The abdomen of a giant display spider nods up and down on one arm. Please design that arm.

- Datum: the pivot axis, level and square to the arm. The arm rises rearward at 30°.
- A pivot shaft of 25 mm diameter passes through it and turns with it. The bearing blocks leave 58 mm between them.
- 300 mm along, a drive rod's lug is fixed to one side face and hangs below the arm. At 205 mm, a rubber stop meets the underside if the rod fails.
- At 472 mm the arm ends square, against a 100 × 100 mm flange that carries the abdomen.
- The abdomen weighs 21 kg, centred 505 mm behind the pivot, measured level. Visitors may push it with 200 N, downward or sideways, 815 mm behind the pivot and 300 mm above it.
- 12 a year, in a damp place.

Lug, stop and flange all want flat faces, and the pushes come from two directions, so I use square tube: 40 × 40 × 3 mm in S355. It leaves 9 mm to the bearing block on each side.

While the rod holds, a downward push bends the arm most at the lug. The weight acts 245 mm beyond it and the push 555 mm: 206 × 0.245 + 200 × 0.555 = 161 N m, or 35 MPa. If the rod has failed, the arm rests on the stop, 178 mm behind the pivot measured level, and bends most there: 206 × 0.327 + 200 × 0.637 = 195 N m, or 42 MPa.

The weak place is the pivot hole, which takes 25 mm out of both side walls, just where a sideways push loads them. There 200 N acts 856 mm along the arm: 171 N m on the remaining section is about 82 MPa, under a quarter of yield.

The tube runs 26 mm past the pivot, which leaves 13.5 mm of wall behind the hole for the shaft's weld. Two square cuts and one cross-drilled hole make the part.

The part in CadQuery (millimetres):

```python
"""Boom. The pivot axis is Z, X runs along the arm from it, and Y is the arm's upper side; the 30° rise is not drawn."""

import cadquery as cq

PIVOT_D = 25
BOOM = 40
BOOM_WALL = 3
BOOM_HEEL = 26
BOOM_LENGTH = 472

start = -BOOM_HEEL
end = BOOM_LENGTH

corner = 2 * BOOM_WALL
inside = (
    cq.Workplane("YZ", origin=(start, 0, 0))
    .rect(BOOM - 2 * BOOM_WALL, BOOM - 2 * BOOM_WALL)
    .extrude(end - start)
    .edges("|X")
    .fillet(corner - BOOM_WALL)
)
tube = (
    cq.Workplane("YZ", origin=(start, 0, 0))
    .rect(BOOM, BOOM)
    .extrude(end - start)
    .edges("|X")
    .fillet(corner)
    .cut(inside)
)
pivot = cq.Workplane("XY").circle(PIVOT_D / 2).extrude(BOOM, both=True)

result = tube.cut(pivot)
```
